Behind each front wheel of the pool robot one piece must hold three parallel axes in line: wheel, drive pinion and front brush. The same piece has to fit the left and the right side.

Datum: the wheel's axis and the robot's middle plane. Distances run outward from that plane.

- **Wheel:** its bush has a bore of 26.1 mm at 162 mm, narrowing by 0.6° a side to its end at 186.4 mm, and two lugs. A disc, with two more lugs at right angles to these, and a 4.2 mm screw close it.
- **Pinion:** 44 mm from the axis. Its 19.1 mm hub turns inside 164 mm. The motor's seal carrier, 28.6 mm across at 104 mm and tapering 0.6° to its end at 129.7 mm, sets its centre. The tub's hole there is 34.4 mm.
- **Brush:** 42 mm away on the opposite side; a journal, 29 mm across at 127 mm and tapering 0.6° a side to 28.2 mm at 163 mm, free from 128.6 mm on.
- **Tub bosses:** 8.8 mm across, for 4.2 mm screws, ending at 160 mm, 46 mm from the axis, at 44°, −44° and −80° from the pinion's direction, mirrored on the other side.

The wheel's rim starts at 163.5 mm, the track round it at 163 mm. Worst load: the robot full of water, 250 N, set down on one wheel at 181.5 mm. Sand and chlorine. 60,000 a year.

Three axes in one moulding keep their distances whatever the tub does, so the gears mesh as drawn. Glass-filled polypropylene stands pool water and is stiff enough.

The base is a 3 mm dish of 128 mm diameter with a rim and four ribs. It ends 1.5 mm short of the wheel and 1 mm short of the track.

The stub axle is a 26 mm tube with a 3 mm wall round a screw boss. With 250 N at 23 mm from the dish's thick middle, 5,750 N mm over 1,120 mm³ gives 5.1 MPa. Four slots in its tip hold the lugs of the bush and the disc.

Round the stub's foot the dish is 5 mm thick, out to 28 mm from the axis. A bare 3 mm plate, 25 mm from the load, would take 6,250 N mm at a radius of 13 mm and bear 3 × 6,250 / (π × 13 × 3²) = 51 MPa. The plastic breaks at about 75 MPa when cool, and at less in the sun; on the pinion's side no rib helps. The thickening brings the stress at the stub's foot down to 18 MPa; where the 3 mm plate goes on, it is 3 × 6,250 / (π × 28 × 3²) = 23.7 MPa. It is on the wheel's side, as the tub's wall lies only about 2 mm behind the dish, and it ends 3.5 mm short of the wheel's bush. The brush's boss starts 25 mm from the axis, so the thickening runs into it and leaves no thin gap.

On the pinion's side a 34 mm sleeve reaches inward over the seal carrier with 0.2 mm of play, so the carrier sets the centre. Its outer end, bored 19.35 mm, guides the pinion's hub. On the other side a bore with the journal's taper, 29.4 mm at its inner end, carries the brush; the 0.4 mm of play lets sand pass.

There are four screw wells, at ±44° and ±80°. Each side uses three, so one mould serves both.

The model, in CadQuery:

```python
"""Wheel house."""

import math
import cadquery as cq

SIDES = (1, -1)  # left, right
WALL = 3
DRAFT = 0.6
LARGE = 4.2
WIDTH = 400
TRACK_W = 37
TRACK_X = WIDTH / 2 - TRACK_W
HOUSE_R, HOUSE_X = 64, 153.5
HOUSE_SCREW_R, HOUSE_SCREW_ANGLES, HOUSE_SEAT_X = 46, (44, -44, -80), 160  # the angles count from the line of the gears
SLEEVE_D, SLEEVE_X = 34, 120
STUB_D = 26
HUB_END = 186
MODULE = 2
RING_TEETH, PINION_TEETH, BRUSH_TEETH = 56, 12, 14
GEAR_X = 164
PINION_OFF = MODULE * (RING_TEETH - PINION_TEETH) / 2
BRUSH_OFF = MODULE * (RING_TEETH - BRUSH_TEETH) / 2
BRUSH_X, BRUSH_L = 7, 120
JOURNAL_D = 29
PORT_X = 104
SEAL_D = 22
CARRIER_TOWER = SEAL_D + 6.6


def tan(degrees):
    return math.tan(math.radians(degrees))


def polar(r, degrees):
    return r * math.cos(math.radians(degrees)), r * math.sin(math.radians(degrees))


def slab(w, h, x, z, length, draft):
    """An upright block that rises from a height, or hangs from it; it narrows by the draft."""
    by = 2 * abs(length) * tan(draft)
    return (
        cq.Workplane("XY", origin=(x, 0, z))
        .rect(w, h)
        .workplane(offset=length)
        .rect(w - by, h - by)
        .loft(ruled=True, combine=False)
    )


def peg(at, z, d, length, draft=DRAFT):
    """A round pin or hole that rises from a height, or hangs from it; it narrows by the draft."""
    way = cq.Vector(0, 0, 1 if length > 0 else -1)
    far = d / 2 - abs(length) * tan(draft)
    return cq.Workplane(obj=cq.Solid.makeCone(d / 2, far, abs(length), cq.Vector(*at, z), way))


def mouth(at, z, d, wide=0.6, deep=0.6):
    """The lead-in chamfer of a bore that runs up from a height."""
    return cq.Workplane(
        obj=cq.Solid.makeCone(d / 2 + wide, d / 2 - wide / 2, 1.5 * deep, cq.Vector(*at, z), cq.Vector(0, 0, 1))
    )


def make_wheel_house():
    """The dish behind a front wheel: its stub axle, the front brush's holder (-x) and the drive pinion's bearing (+x), whose sleeve centres on the seal carrier."""
    plate, end, holder = HOUSE_X + WALL, TRACK_X - 1, BRUSH_X + BRUSH_L + 2
    tip, rim = HUB_END + 0.4, end - HOUSE_X
    centre, brush, pinion = (0, 0), (-BRUSH_OFF, 0), (PINION_OFF, 0)
    wells = [polar(HOUSE_SCREW_R, s * a) for a in HOUSE_SCREW_ANGLES[1:] for s in SIDES]  # it serves either side

    house = (
        cq.Workplane("XZ")
        .polyline([
            (0, HOUSE_X),
            (HOUSE_R, HOUSE_X),
            (HOUSE_R - rim * tan(DRAFT), end),
            (HOUSE_R - 2.5 + rim * tan(DRAFT), end),
            (HOUSE_R - 2.5 + WALL * tan(DRAFT), plate),
            (0, plate),
        ])
        .close()
        .revolve(360, (0, 0, 0), (0, 1, 0))
    )
    house = (
        house
        .union(peg(brush, HOUSE_X, JOURNAL_D + 6.4, holder - HOUSE_X))
        .union(peg(brush, HOUSE_X, JOURNAL_D + 9, holder + 9 - HOUSE_X))
        .union(peg(centre, plate - 1, 56, 3))  # the dish is 5 mm thick round the stub's foot, and this runs into the brush's boss
        .union(peg(centre, HOUSE_X + 1, STUB_D, tip - HOUSE_X - 1))
        .union(peg(brush, HOUSE_X, JOURNAL_D + 5, rim))
        .union(peg(pinion, HOUSE_X, 25, rim))
        .union(peg(pinion, HOUSE_X, SLEEVE_D, SLEEVE_X - HOUSE_X))
    )
    for at in wells:
        house = house.union(peg(at, HOUSE_X, 14.6, HOUSE_SEAT_X + 2.5 - HOUSE_X))
    rib = slab(50, 2, 37, plate - 1, end - plate + 1, DRAFT)
    for angle in (-135, -96, 96, 135):
        house = house.union(rib.rotate((0, 0, 0), (0, 0, 1), angle))

    groove = peg(centre, tip, STUB_D - 6, plate - tip).cut(peg(centre, tip, 8.8, plate - tip, -DRAFT))
    house = house.cut(groove).cut(peg(centre, tip, round(0.82 * LARGE, 1), plate - HUB_END))
    notch = slab(7, 5, 12, tip, -8, 1)
    for angle in range(0, 360, 90):
        house = house.cut(notch.rotate((0, 0, 0), (0, 0, 1), angle))

    house = (
        house
        .cut(peg(brush, BRUSH_X + BRUSH_L, JOURNAL_D + 0.4, GEAR_X - 1 - BRUSH_X - BRUSH_L))
        .cut(mouth(brush, holder, JOURNAL_D + 0.4))
        .cut(peg(pinion, HOUSE_X, 19.35, 20, -DRAFT))
        .cut(peg(pinion, PORT_X, CARRIER_TOWER + 0.2, HOUSE_X - PORT_X))
        .cut(mouth(pinion, SLEEVE_X, CARRIER_TOWER, 0.8, 1))
    )
    for at in wells:
        house = house.cut(peg(at, HOUSE_X, 9.6, HOUSE_SEAT_X - HOUSE_X))
    clearance = (
        cq.Workplane("XY", origin=(0, 0, HOUSE_SEAT_X))
        .pushPoints(wells)
        .circle((LARGE + 0.4) / 2)
        .extrude(3)
    )
    return house.cut(clearance)


result = make_wheel_house()
```
